Where the lead leaves a small servo's metal case, it needs protection from the edge and relief from pulls. Datum: joint face of the case's lower section, x outward from the middle of a cross keyway.

- Notch in the lower section: 2.7 mm wide, 5.6 deep, from the board bay at x −2.0 out to the end face at x 1.45.
- Keyway across it: 1.6 × 4.4 mm, round ends, same depth.
- The section above has a tongue in the keyway, 0.6 mm deep, to which this part is glued before the lower section slides on.
- Lead: three PVC cores, Ø1.1, stacked upright, centred 3.1 mm below the joint.
- A 50 N pull must not reach the solder joints. These lie at x −5.4, 3.4 mm into the board bay.
- Dry, up to 60 °C, some grease. 5,000 a year.

A pull on the lead has to end in the case, so the grommet fills both notch and keyway. Its cross rib, 1.6 × 4.4 mm, is wider than the 2.7 mm notch and holds it back. The top of the rib is cut back 0.6 mm for the tongue it is glued to.

NBR rubber stands the grease and gives way to the cores. It is moulded, with a side core for the lead's slot. That slot is 3.3 mm high but only 0.8 wide, so it squeezes the 1.1 mm cores. They are also glued in: about 7.5 mm of outline over 3.85 mm of length is 29 mm², which at 2 MPa holds nearly 60 N. That is still to be tested.

The rubber gives, though. 50 N on 29 mm² is 1.7 MPa, about the shear modulus of a 70 Shore NBR, so the 0.95 mm of rubber beside the cores lets them move about 1 mm. The rib's two ears, with 2 × 1.6 × 5.0 mm in shear, see 3.1 MPa and, at 0.85 mm long, give up to 1.6 mm further. If the cores ran straight to the board, the solder joints would take the pull first. So each core is soldered with 3 mm of slack between grommet and board, in a bow for which the bay has 6 mm free in front of the board. Of that slack, 50 N takes up about 2.6 mm. The pull test must also show that the rib stays in its keyway and that the cores stay slack behind it.

The nose stands 0.4 mm out of the end face, so the lead bends over rubber and not over the metal edge. A 0.3 mm chamfer round the lower end guides the grommet as the lower section slides on.

CAD program (build123d, mm):

```python
"""Grommet. Bonded on the tongue of the section above; fills the lead's notch and grips the three cores. Origin: under its rib, 5.6 below the joint face; x points inward, so the nose is at -x"""

from build123d import *

BODY_L = 30.1
BOTTOM_H = 15.7
FOOT_H = 5.8
BASE_Z = FOOT_H
SEAM_Z = BASE_Z + BOTTOM_H
TONGUE_H = 0.6
BAY_X = -5.5
BAY_L = 12.2
NOTCH_W, NOTCH_DEPTH = 2.7, 5.6
KEYWAY_X, KEYWAY_W, KEYWAY_L = -13.6, 1.6, 4.4
BOARD_LIFT = 1.4
PAD_PITCH = 1.6
LEAD_PADS = [(-2.7, 11.2 + k * PAD_PITCH) for k in (1, 0, -1)]  # signal, plus, ground; each core is soldered with 3 mm of slack, since the rubber gives
CORE_D = 1.1
LEAD_Z = BASE_Z + BOARD_LIFT + LEAD_PADS[1][1]
GROMMET_NOSE, GROMMET_LEAD_IN = 0.4, 0.3
GROMMET_SLOT_W = 0.8  # the cores are squeezed and bonded in it with cyanoacrylate: 29 mm2 of glue at 2 MPa would hold 58 N, still to be tested
FROM_ABOVE = (Align.CENTER, Align.CENTER, Align.MAX)


def keyway_outline(inset=0):
    with BuildSketch() as keyway:
        with Locations((KEYWAY_X, 0)):
            SlotOverall(KEYWAY_L - 2 * inset, KEYWAY_W - 2 * inset, rotation=90)
    return keyway.sketch


def lead_notch():
    """Way out for the lead, crossed by a keyway that holds the grommet."""
    with BuildSketch() as notch:
        with Locations((-BODY_L / 2 - GROMMET_NOSE, 0)):
            Rectangle(BODY_L / 2 + GROMMET_NOSE + BAY_X - BAY_L / 2, NOTCH_W, align=(Align.MIN, Align.CENTER))
        add(keyway_outline())
    return notch.sketch


with BuildPart() as grommet:
    extrude(Pos(-KEYWAY_X, 0) * lead_notch(), NOTCH_DEPTH, dir=(0, 0, 1))
    chamfer(grommet.edges().group_by(Axis.Z)[0], GROMMET_LEAD_IN)
    with Locations((0, 0, NOTCH_DEPTH)):
        Box(KEYWAY_W, 2 * KEYWAY_L, TONGUE_H, align=FROM_ABOVE, mode=Mode.SUBTRACT)
    with BuildSketch(Plane.YZ):
        with Locations((0, LEAD_Z - SEAM_Z + NOTCH_DEPTH)):
            SlotOverall(3 * CORE_D, GROMMET_SLOT_W, rotation=90)
    extrude(amount=KEYWAY_L, both=True, mode=Mode.SUBTRACT)

result = grommet.part
```
